This cover closes a micro servo's gear room and bolts the servo to the chassis. Its seam is at z = 19; x = y = 0 is the centre of the 12 x 23 mm body.

Chassis: mounting face z = 20.6, M2 screws at 7.6 x 29 mm, or one central M2 screw at y = ±14.3 or beyond. Ends within 36 mm.

Inside, it carries:
- output bearing 5 x 8 x 2, y = 6, lower face z = 26.1, up to 347 N sideways; only its outer ring may be touched
- bush 3.015 diameter x 1.15, y = 0, lower face z = 26.05
- gear pin 0.99 x 6, y = -5.5, lower end z = 19.9; its gear ends at z = 22.7

The largest gear is 9.68 across at y = 6, up to z = 25.9. The horn turns above z = 29. Pilots of radius 5.29 about y = ±5.65 enter 1.9 mm. M1.4 screws at (±4.85, ±10.35) reach z = 23.1. Need: 2,000 yearly.

The bearing load should reach the chassis through one piece, so ears, boss and gear room are milled together from 6061-T6. The seats for bearing, bush and pin are cut in one holding with the room, because they set the gear centres.

The room is a slot of 5.3 mm radius. It leaves 0.7 mm side walls, 0.55 mm ends and 0.11 mm beyond the largest gear. The bearing seat runs up into a boss of 9.5 mm, with 0.75 mm of wall round it. A 6.6 mm relief keeps the roof off the inner ring.

The pin needs a long grip, so a 3.2 mm hanger comes down to z = 22.8, 0.1 mm over its gear. It holds the pin for 3.1 mm in a 0.975 mm hole, 0.015 mm tight.

The ears are 1.5 mm thick with 2.1 mm holes, and an open notch between each pair takes the single screw. Corner threads are 4.7 mm deep for 4.1 mm of screw.

The model, in CadQuery:

```python
"""Top cover."""

import math
import cadquery as cq

CASE_W, CASE_L, CASE_H = 12, 23, 27.5
CORNER_R = 0.6
TOP_CHAMFER = 0.4
DECK_Z = 19  # gear deck, and seam of the top cover
ROOM_R, ROOM_Y = 5.3, 5.65  # radius and end centres of the oval gear room
CEILING_Z = 26.1
LEAD_IN = 0.2
BOSS_D, BOSS_H, BOSS_CHAMFER, BOSS_HOLE = 9.5, 1, 0.35, 5.3
EAR_Z, EAR_T, EAR_SPAN, EAR_R, EAR_CHAMFER = 20.6, 1.5, 32.2, 1.8, 0.15
MOUNT_X, MOUNT_Y, MOUNT_D, MOUNT_CHAMFER = 7.6, 29, 2.1, 0.15  # M2 screws of the 23 x 12 micro servo mount
NOTCH_Y, NOTCH_BLEND = 14.3, 1  # open notch for a single screw
SCREW_D = 1.4
SCREW_CORE = 1.1
SCREW_INSET = 1.15
CASE_THREAD_L = 4.7
CASE_CORE_L = 5.4
SCREW_X, SCREW_Y = CASE_W / 2 - SCREW_INSET, CASE_L / 2 - SCREW_INSET
SCREW_SPOTS = [(sx * SCREW_X, sy * SCREW_Y) for sy in (-1, 1) for sx in (-1, 1)]
DRILL_ANGLE = 140
STAGE_CENTRES = (5, 5.5, 5.5, 6)
OUTPUT_Y = CASE_L / 2 - 5.5
CENTRE_Y = OUTPUT_Y - STAGE_CENTRES[3]  # shaft of the third gear, on which the first gear turns
POST_Y = CENTRE_Y - STAGE_CENTRES[2]  # pin of the second gear
BORE_PLAY = 0.01
END_PLAY = 0.1
WHEEL_GAP = 0.2
PIN_PRESS = 0.015
HUB_H = 0.05
BORE_CHAMFER = 0.1
COVER_BUSH_D, COVER_BUSH_Z, COVER_BUSH_L = 3, CEILING_Z - HUB_H, 1.15
SECOND_W = 0.9
THIRD_Z = 21.1
WEB_T = 0.4
SECOND_Z = THIRD_Z - WHEEL_GAP - SECOND_W
SECOND_PINION_Z, SECOND_PINION_H, SECOND_BORE = SECOND_Z + SECOND_W - WEB_T - HUB_H, 2.25, 1
POST_PIN_D = SECOND_BORE - BORE_PLAY
PIN_SEAT_D = POST_PIN_D - PIN_PRESS
HANGER_D, HANGER_Z, HANGER_SEAT = 3.2, SECOND_PINION_Z + SECOND_PINION_H + END_PLAY, 3.1  # the gear pin is pressed into this hanger, and a bore in the case below steadies its lower end
PIN_DRILL_D, PIN_DRILL_L = 0.9, HANGER_SEAT + 0.5  # the reamer's pilot hole
UPPER_SEAT_D, UPPER_W = 8, 2  # MR85, the largest that the boss takes
SEAT_LEAD_IN = 0.15
UPPER_RELIEF_D = 6.6
UPPER_RELIEF_H = 0.1


def point_length(d):
    return d / 2 / math.tan(math.radians(DRILL_ANGLE / 2))


def rim_at(part, z, r):
    """The circular edges of radius r at height z."""
    return part.edges("%CIRCLE").filter(lambda e: abs(e.radius() - r) < 1e-4 and abs(e.Center().z - z) < 1e-4)


def cylinder(y, z, d, h):
    return cq.Workplane("XY", origin=(0, y, z)).circle(d / 2).extrude(h)


ears = (
    cq.Workplane("XY", origin=(0, 0, EAR_Z))
    .rect(CASE_W, EAR_SPAN)
    .extrude(EAR_T)
    .edges("|Z")
    .fillet(EAR_R)
    .pushPoints([(0, EAR_SPAN / 2), (0, -EAR_SPAN / 2)])
    .slot2D(EAR_SPAN - 2 * NOTCH_Y + MOUNT_D, MOUNT_D, 90)
    .cutBlind(EAR_T)
    .edges("|Z")
    .filter(lambda e: abs(abs(e.Center().y) - EAR_SPAN / 2) < 1e-4 and abs(e.Center().x) < MOUNT_D)
    .fillet(NOTCH_BLEND)
    .faces(">Z")
    .chamfer(EAR_CHAMFER)
    .faces(">Z")
    .workplane()
    .rarray(MOUNT_X, MOUNT_Y, 2, 2)
    .cskHole(MOUNT_D, MOUNT_D + 2 * MOUNT_CHAMFER, 90)
)
cover = (
    cq.Workplane("XY", origin=(0, 0, DECK_Z))
    .rect(CASE_W, CASE_L)
    .extrude(CASE_H - DECK_Z)
    .edges("|Z")
    .fillet(CORNER_R)
    .faces(">Z")
    .chamfer(TOP_CHAMFER)
    .union(ears)
    .union(cylinder(OUTPUT_Y, CASE_H, BOSS_D, BOSS_H).faces(">Z").chamfer(BOSS_CHAMFER))
)

# gear room, with a hanger for the gear pin and the seat of the bush
room = (
    cq.Workplane("XY", origin=(0, 0, DECK_Z))
    .slot2D(2 * (ROOM_Y + ROOM_R), 2 * ROOM_R, 90)
    .extrude(CEILING_Z - DECK_Z)
)
cover = (
    cover.cut(room)
    .edges(cq.selectors.BoxSelector(
        (-ROOM_R - 0.1, -ROOM_Y - ROOM_R - 0.1, DECK_Z - 0.1),
        (ROOM_R + 0.1, ROOM_Y + ROOM_R + 0.1, DECK_Z + 0.1),
        boundingbox=True,
    ))
    .chamfer(LEAD_IN)
    .union(cylinder(POST_Y, HANGER_Z, HANGER_D, CEILING_Z - HANGER_Z))
    .cut(cylinder(POST_Y, HANGER_Z, PIN_SEAT_D, HANGER_SEAT))
    .cut(cylinder(POST_Y, HANGER_Z, PIN_DRILL_D, PIN_DRILL_L))
    .cut(cylinder(CENTRE_Y, COVER_BUSH_Z, COVER_BUSH_D, COVER_BUSH_L))
)

# seat of the upper bearing
cover = (
    cover.cut(cylinder(OUTPUT_Y, CEILING_Z, UPPER_SEAT_D, UPPER_W))
    .cut(cylinder(OUTPUT_Y, CEILING_Z, UPPER_RELIEF_D, UPPER_W + UPPER_RELIEF_H))
    .cut(cylinder(OUTPUT_Y, CEILING_Z, BOSS_HOLE, CASE_H))
)
cover = rim_at(cover, CEILING_Z, UPPER_SEAT_D / 2).chamfer(SEAT_LEAD_IN)
cover = (
    rim_at(cover, CEILING_Z, COVER_BUSH_D / 2)
    .add(rim_at(cover, HANGER_Z, PIN_SEAT_D / 2))
    .chamfer(BORE_CHAMFER)
)

# tapped corners
screw_hole = (
    cq.Workplane("XZ")
    .polyline([
        (0, 0),
        (SCREW_D / 2, 0),
        (SCREW_D / 2, CASE_THREAD_L),
        (SCREW_CORE / 2, CASE_THREAD_L),
        (SCREW_CORE / 2, CASE_CORE_L),
        (0, CASE_CORE_L + point_length(SCREW_CORE)),
    ])
    .close()
    .revolve(360, (0, 0), (0, 1))
)
for x, y in SCREW_SPOTS:
    cover = cover.cut(screw_hole.translate((x, y, DECK_Z)))

result = cover
```
